At the mouth of a gold-melting chamber, this part carries a full crucible (23 N) that is lifted out hot and put back several times a day, and it is also the seat on which the lid closes. Heights are from the chamber's rim, which is 88 mm outside with a rebate 74 mm across and 4 mm deep, above a 65 mm bore: the crucible's 55 mm body hangs by a 72 mm collar at 17 mm, and the lid's soft lip, 90 to 108 mm across, lands at that same height. A steel cover with a 112 mm opening has its underside at 13.2 mm and presses a felt gasket, 111 mm in bore and 7.5 mm thick when fitted, down on this part. We make 3,000 furnaces a year.

Repeated hot and cold contact calls for a ceramic that expands little, so I use cordierite, C410. It is dry pressed along its axis and fired. Every diameter is a plain step that the die can form.

- A spigot 72 mm across and 3 mm long drops into the rebate with 1 mm of play all round, and stops 1 mm short of its floor. The load therefore goes straight down on the rim.
- The 59 mm bore leaves 2 mm round the crucible. Even with the spigot's play, the crucible stays off the 65 mm chamber wall. A 2 mm chamfer guides it in.
- The upper step, 110 mm across, passes the cover with 1 mm a side and rises to 17 mm.
- A ledge 130 mm across and 5.7 mm thick takes the gasket: 13.2 − 7.5 = 5.7.
- A 1 mm chamfer breaks the top edge that the lid meets.

The model, in build123d:

```python
"""Mouth flange."""

from build123d import *

SHEET = 1.2
BOX_H = 103
FOOT_H = 14
STANDOFF_H = 17
SPACER_H = 8
DRUM_H = 195
FLOOR_T = 2
FLOOR_UP = 1
RING_T = 0.8
RING_UP = 2
BOARD_H = 30
CHAMBER_H = 150
SEAT_D, SEAT_H = 74, 4  # rebate in its rim for the flange
GASKET_FITTED = 7.5
FLANGE_D, FLANGE_BORE, FLANGE_STEP_D, FLANGE_H, FLANGE_LEAD = 130, 59, 110, 17, 2
SPIGOT_D, SPIGOT_H = SEAT_D - 2, SEAT_H - 1  # centres flange and chamber on each other
Z_BOX = FOOT_H + SHEET + BOX_H
Z_DECK = Z_BOX + STANDOFF_H + SHEET
Z_FLOOR = Z_DECK + SPACER_H
Z_DRUM = Z_FLOOR - FLOOR_UP
Z_RING = Z_DRUM + DRUM_H + RING_UP
Z_CHAMBER = Z_FLOOR + FLOOR_T + BOARD_H
Z_FLANGE = Z_CHAMBER + CHAMBER_H
Z_GASKET = Z_RING - RING_T - GASKET_FITTED
UP = (Align.CENTER, Align.CENTER, Align.MIN)
DOWN = (Align.CENTER, Align.CENTER, Align.MAX)

with BuildPart() as flange:
    Cylinder(FLANGE_D / 2, Z_GASKET - Z_FLANGE, align=UP)
    Cylinder(FLANGE_STEP_D / 2, FLANGE_H, align=UP)
    Cylinder(SPIGOT_D / 2, SPIGOT_H, align=DOWN)
    Hole(FLANGE_BORE / 2)
    bore, rim = flange.faces().sort_by(Axis.Z)[-1].edges().sort_by(SortBy.RADIUS)
    chamfer(rim, 1)
    chamfer(bore, FLANGE_LEAD)

result = flange.part
```
